Two harnesses of a robot arm meet inside its elbow. I need one piece that carries their connectors and ties down the outgoing bundle; 400 a year.

It mounts on the rear face of a motor, on two M3 threads 12 mm apart, side by side. Datum is midway between them. The motor's body runs forward from that face, and its top is 5 mm above datum. A round encoder cap, 40 mm across, stands out behind the face; its top is 5 mm below datum. The piece carries three plugs with cut-outs 7.3 mm high and 16.3, 22.3 and 25.3 wide, and two air unions with 10.3 mm holes and 14 mm hexagons. The outgoing bundle, 10 mm thick, runs forward into a bore centred 29 mm above datum, and twists 180° each way beyond the tie.

A cover closes the space: 25 mm behind the mounting face, 47 to each side, 74 above, its upper corners rounded at about 46. Plugs are mated from behind.

Behind the mounting face there are only 25 mm, too little for mated plugs and their wires. So the panel steps 20 mm forward over the motor, which makes a Z with two bends. The step is 10 mm above datum and clears the motor by 5.

It is 1.5 mm DC01, laser cut, which makes the outline and every cut-out in one pass. The plugs are stacked 11 mm apart, leaving 3.5 mm strips between the cut-outs. The unions sit beside them, 18 mm apart, so their hexagons clear. The panel is 60 mm wide and reaches 64 mm up. Its upper corner on the union side would hit the rounded cover, so 27 mm is cut off at 45°.

A window 20 mm wide, in the step and the foot of the panel, lets the bundle through. A tongue stays in it, with a 6 mm waist for the cable tie. Tumbling and a thick powder coat protect the moving bundle from the edges. The coat adds about 0.1 mm to each edge, so plug cut-outs made 7.3 mm high would end at 7.1, too tight. The openings for plugs and unions are therefore cut 0.2 mm larger in height and width, 7.5 mm high for the plugs and 10.5 across for the unions, and the coat brings them to size.

The model, in CadQuery:

```python
"""Link bracket. A Z on the back of the motor. Its panel takes the plugs and air unions; the outgoing bundle is tied to the tongue in its window.

The origin is the datum, on the mounting face; x points up, z to the rear.
"""

import cadquery as cq

CLEAR = {3: 3.4, 4: 4.5, 5: 5.5, 6: 6.6, 8: 9, 10: 11, 12: 13.5}
BRACKET_T = 1.5
BRACKET_FOOT = 4
BRACKET_HOLES = 12
BRACKET_REACH = 10
BRACKET_TONGUE = 13
BRACKET_NECK, BRACKET_WAIST, BRACKET_WAIST_Z = 10, 6, (-10, -4)
LINK_Y, LINK_DEPTH, LINK_H, LINK_CORNER, LINK_WINDOW = (-36, 24), 20, 64, 27, (26, 20)  # the bracket for the elbow's plugs
LINK_PLUGS = {"user": (34, 5), "power": (45, 7), "signal": (56, 8)}  # height, and poles in a row
LINK_PLUG_Y, LINK_AIR, MICRO_FIT = 7, ((25, -27), (41, -18)), (3, 1.3, 7.3)  # its cut-outs: pitch, more in width, height
COAT = 0.1  # powder coat on each edge; the openings for plugs and unions are cut larger by it


def block(x, y, z):
    """A box between two values on each axis."""
    return cq.Workplane("XY").box(*(abs(b - a) for a, b in (x, y, z)), centered=False).translate((min(x), min(y), min(z)))


def link_panel_holes():
    holes = cq.Workplane("XY")
    for height, poles in LINK_PLUGS.values():
        holes = holes.moveTo(height, LINK_PLUG_Y).rect(MICRO_FIT[2] + 2 * COAT, MICRO_FIT[0] * poles + MICRO_FIT[1] + 2 * COAT)
    return (
        holes.pushPoints(LINK_AIR)
        .circle(10.3 / 2 + COAT)
        .polyline([(LINK_H - LINK_CORNER, LINK_Y[0]), (LINK_H, LINK_Y[0]), (LINK_H, LINK_Y[0] + LINK_CORNER)])
        .close()
        .extrude(-LINK_DEPTH)
    )


inner, outer, back = BRACKET_REACH, BRACKET_REACH + BRACKET_T, BRACKET_T - LINK_DEPTH
bracket = (
    cq.Workplane("XZ", origin=(0, LINK_Y[1], 0))
    .polyline([(-BRACKET_FOOT, 0), (inner, 0), (inner, -LINK_DEPTH), (LINK_H, -LINK_DEPTH), (LINK_H, back), (outer, back), (outer, BRACKET_T),
               (-BRACKET_FOOT, BRACKET_T)])
    .close()
    .extrude(LINK_Y[1] - LINK_Y[0])
)
for (x, z), radius in (((inner, 0), 1), ((outer, back), 1), ((outer, BRACKET_T), 2), ((inner, -LINK_DEPTH), 2)):
    corner = cq.selectors.NearestToPointSelector((x, sum(LINK_Y) / 2, z))
    bracket = bracket.edges("|Y").edges(corner).fillet(radius * BRACKET_T)

bracket = bracket.cut(link_panel_holes())
bracket = bracket.cut(block((0, LINK_WINDOW[0]), (-LINK_WINDOW[1] / 2, LINK_WINDOW[1] / 2), (-LINK_DEPTH, BRACKET_WAIST_Z[1])))
for width, z in ((BRACKET_WAIST, BRACKET_WAIST_Z), (BRACKET_NECK, (-BRACKET_TONGUE, BRACKET_WAIST_Z[0]))):
    bracket = bracket.union(block((inner, outer), (-width / 2, width / 2), z))
bracket = bracket.faces(">Z").workplane(origin=(0, 0, BRACKET_T)).rarray(1, BRACKET_HOLES, 1, 2).hole(CLEAR[3])

result = bracket
```
